A small camera tilts on a servo at its left and on this pin at its right, 2 pins a year, in salt air. The pin is held in a 5 mm bore through a plastic arm, 2.6 mm long, and crosses a 0.3 mm gap to a bearing of 4 mm bore and 2.5 mm width, whose inner ring is 5.6 mm across; it also sets the joint's end float by how far it is pushed in, and takes up to 8.5 N of side thrust. The servo lies 0.5 mm behind the bearing, so nothing can support the ring while the pin goes in, and the pin has to come out again from outside whenever the servo is changed.

With no support behind the bearing, no pressing force may pass through its balls. The pin therefore grips only in the arm and slides in the ring.

The arm's end is 5.06 mm across and knurled, 0.06 mm tight in the plastic. It is 2.9 mm long, to fill the bore and the gap. The stub is 3.97 mm, 0.03 mm loose and greased. The ring stands still under its load, so a sliding fit does not wear there. At 2.4 mm the stub ends inside the ring, clear of the servo.

The shoulder between the two diameters carries thrust to the inner ring, and its chamfer keeps it well inside the ring's 5.6 mm.

An M2 thread runs through the pin, so a screw draws it outward. Brass C360 turns and taps cleanly at this size and does not rust. One lathe setting makes the whole pin.

The model, in CadQuery:

```python
"""Pivot pin."""

import cadquery as cq

ARM_T = 2.9
PIN_D = 5
PIN_SINK = 0.3
PULLER_THREAD = 2
BEARING_BORE = 4
BEARING_W = 2.5
SIDE_PLAY = 0.3
PIN_L = ARM_T - PIN_SINK + SIDE_PLAY
PIN_STUB, PIN_TIGHT = BEARING_W - 0.1, 0.06  # the pin's end in the arm is knurled
STUB_PLAY = 0.03  # the stub slides, greased, into the MF74ZZ's inner ring, which stands still under its load: no pressing force crosses the balls
STUB_D = BEARING_BORE - STUB_PLAY

pin = (
    cq.Workplane("XY")
    .circle((PIN_D + PIN_TIGHT) / 2)
    .extrude(-PIN_L)
    .faces(">Z")
    .edges()
    .chamfer(0.2)
    .faces(">Z")
    .workplane()
    .circle(STUB_D / 2)
    .extrude(PIN_STUB)
    .faces(">Z")
    .edges()
    .chamfer(0.3)
    .faces(">Z")
    .workplane()
    .hole(PULLER_THREAD)
)

result = pin
```
